In a bale cutter the motors sit in a room above and ahead of the knives. This part keeps forage and dust out of that room. Datum: the rotor's axis, midway between the side plates.

- Side plates: inner faces 693 mm to each side.
- Knives: a circle of 250 mm radius.
- Comb: its back stands 34 mm behind the axis, above the knives.
- Rotor motor: its body begins 16 mm ahead of the axis; at its lowest setting it comes down to 326 mm above it.
- Roof: underside 878 mm above the axis.
- Front posts: inner faces 322 mm ahead, with 1,310 mm clear between the posts. The front panel is screwed to their outer faces, 325 mm ahead.
- An air baffle is fixed with M8 screws 170 mm to the right, 360 and 690 mm above the axis.
- Load: thrown forage only. 150 a year.

One folded sheet can be both the room's rear wall and its floor, with no seam above the knives for dust to pass. I cut it from 2 mm S235, enough for thrown forage, and powder-coat it with the frame.

The wall stands directly over the rotor's axis, in the 50 mm gap between comb and motor. That leaves 34 mm behind it for the baffle's weld nuts and 14 mm in front of it to the motor.

The floor runs forward 290 mm above the axis, so the knife tips pass 40 mm below it. At the front a 30 mm lip turns down against the posts and stiffens the free edge. Between the posts it stops 3 mm short of the front panel, and left open, this slit 1,310 mm long would let dust up into the room. I close it with a self-adhesive strip of soft EPDM foam, 15 mm wide and 6 mm thick, stuck to the painted lip over that whole length before the panel goes on. The panel squeezes it to 3 mm.

The sheet is 1,386 mm wide and is welded to both side plates. Two 10.6 mm holes take the baffle's screws and the 10.5 mm collars of their DIN 929 weld nuts. The usual 9 mm hole for M8 is 1.5 mm too small for the collars, and the nuts couldn't lie flat to be welded.

The model, in OpenSCAD:

```openscad
// Bulkhead.
//
// x runs to the right, y forward and z up, from the middle of the wagon's rear face at the feet; the rotor's axis lies at y = 1950, z = 640.

$fn = 96;

FRAME_T = 3;
SKIN_T = 2;
CHEEK_T = 4;
BEND_R = 2.5;  // inside radius
WELD_NUT_HOLE = 10.6;  // takes the 10.5 collar of a weld nut M8, DIN 929
WEB_X = 700;  // outer face of a side beam's web
CHEEK_X = WEB_X - FRAME_T;  // outer face of a cheek
INNER_X = CHEEK_X - CHEEK_T;  // half the clear width of the chamber
FRONT_Y = 2275;
TOP_Z = 1518;  // underside of the hood
BULKHEAD_Y = 1950;
SHELF_Z = 930;
MOTOR_LONG = 505;
BAFFLE_X = CHEEK_X - MOTOR_LONG - 5;
BAFFLE_BOLT_X = BAFFLE_X - 17;
BAFFLE_BOLTS_Z = [1000, 1330];

lip = FRONT_Y - FRAME_T - SKIN_T;  // a foam strip on the lip seals the 3 mm to the front panel

// Points of a quarter arc about a centre, from one angle to another.
function arc(centre, r, from, to) =
    let (steps = $fn / 4)
    [for (k = [0:steps])
        let (a = from + (to - from) * k / steps)
        centre + r * [cos(a), sin(a)]];

// The section of the folded sheet, drawn in (y, z).
module section() {
    outer_r = BEND_R + SKIN_T;
    rear_bend = [BULKHEAD_Y + outer_r, SHELF_Z + outer_r];
    front_bend = [lip - BEND_R, SHELF_Z - BEND_R];
    polygon(concat(
        [[BULKHEAD_Y, TOP_Z]],
        arc(rear_bend, outer_r, 180, 270),
        arc(front_bend, BEND_R, 90, 0),
        [[lip, SHELF_Z - 30], [lip + SKIN_T, SHELF_Z - 30]],
        arc(front_bend, outer_r, 0, 90),
        arc(rear_bend, BEND_R, 270, 180),
        [[BULKHEAD_Y + SKIN_T, TOP_Z]]
    ));
}

// Round holes along y at points (x, z), reaching depth to either side of the plane at y.
module holes(y, d, points, depth = 20) {
    for (p = points)
        translate([p[0], y, p[1]])
            rotate([90, 0, 0])
                cylinder(d = d, h = 2 * depth, center = true);
}

difference() {
    // ahead of the comb it stands upright; below, it runs forward as the floor of the motors' room
    rotate([90, 0, 90])
        linear_extrude(height = 2 * INNER_X, center = true)
            section();
    holes(BULKHEAD_Y, WELD_NUT_HOLE, [for (z = BAFFLE_BOLTS_Z) [BAFFLE_BOLT_X, z]]);
}
```
